Please design the cover for the outer end of a track wheel's hub. It keeps 5 m of water out of the grease and clamps the removable outer disc. Yearly need: 320.

Zero is the disc's outer face, outward positive. The disc is bored 42. Inside it sits the bearing cup, flush at zero, with a 34.98 bore; the bearing's outer ring begins at -6. The disc rests on the cup's flange at -18, which has three M5 threads on a 56 circle.

The fixed axle and its nut stand out to +11.9, with a washer 24 across, and must not touch the turning cover. The track's edge is at +19. Nothing may pass it, or walls will scrape it off.

The cover has three jobs on one axis, so it is a single turned piece of 6061-T6.

A 34.9 mm spigot centres it in the cup and ends 0.3 mm short of the bearing's outer ring, so the flange, not the bearing, takes the screws' force. The spigot's groove has a 32.6 mm floor. That leaves 1.19 mm for a 1.5 mm O-ring, a squeeze of about 20%.

The flange, 70 x 5 mm, presses the disc onto the cup's flange with three M5 screws in 5.5 mm holes. Taking out these three frees cover and disc together.

A 37 mm boss makes room for the nut. The 28 mm bore clears the washer by 2 mm all round, and the roof, at 12.8 mm, clears the axle's end by 0.9. The boss ends at 15 mm, 4 inside the track's edge.

The model, in FreeCAD:

```python
"""Hub cap. Covers the axle nut; its spigot centres and seals it in the cup."""

import math
import FreeCAD as App
import Part
from FreeCAD import Vector


def polar(r, angle):
    return r * math.cos(math.radians(angle)), r * math.sin(math.radians(angle))


PILOT_PLAY = 0.1
DISC_W = 24
DISC_IN = 27
DISC_OUT = DISC_IN + DISC_W
WHEEL_BEARING = (17, 35, 10)
CUP_SEAT = 35
HUB_CAP_D, HUB_CAP_T, HUB_BOSS_D, HUB_BOSS_H, HUB_CAP_BORE, HUB_SCREW_R = 70, 5, 37, 15, 28, 28
HUB_CAP_GROOVE = (32.6, -4, -1.8)
HUB_CAP_ROOF = 2.2
BEARING_END = CUP_SEAT + WHEEL_BEARING[2]
CLEAR = {3: 3.4, 4: 4.5, 5: 5.5, 6: 6.6, 8: 9, 10: 11}


def ring_of(r, count, start=0):
    return [polar(r, start + 360 * k / count) for k in range(count)]


def half_section(*corners):
    """Half section of a turned piece from its corners: (diameter, z), or (diameter, z, chamfer)."""
    spots, points = [Vector(c[0] / 2, 0, c[1]) for c in corners], []
    for k, (spot, corner) in enumerate(zip(spots, corners)):
        beside = (spots[k - 1], spots[(k + 1) % len(spots)])
        points += [spot + (other - spot).normalize() * corner[2] for other in beside] if len(corner) > 2 else [spot]
    return Part.Face(Part.makePolygon(points + points[:1]))


HUB_HOLES = ring_of(HUB_SCREW_R, 3)

spigot, lip, roof, (floor, low, high) = WHEEL_BEARING[1] - PILOT_PLAY, BEARING_END - DISC_OUT + 0.3, HUB_BOSS_H - HUB_CAP_ROOF, HUB_CAP_GROOVE
section = half_section((HUB_CAP_BORE, lip), (spigot, lip, 0.5), (spigot, low), (floor, low), (floor, high), (spigot, high), (spigot, 0), (HUB_CAP_D, 0), (HUB_CAP_D, HUB_CAP_T, 1),
                       (HUB_BOSS_D, HUB_CAP_T), (HUB_BOSS_D, HUB_BOSS_H, 1.5), (0, HUB_BOSS_H), (0, roof), (HUB_CAP_BORE, roof))
cap = section.revolve(Vector(0, 0, 0), Vector(0, 0, 1), 360)
for x, y in HUB_HOLES:
    cap = cap.cut(Part.makeCylinder(CLEAR[5] / 2, HUB_CAP_T, Vector(x, y, 0)))

result = cap
Part.show(result)
```
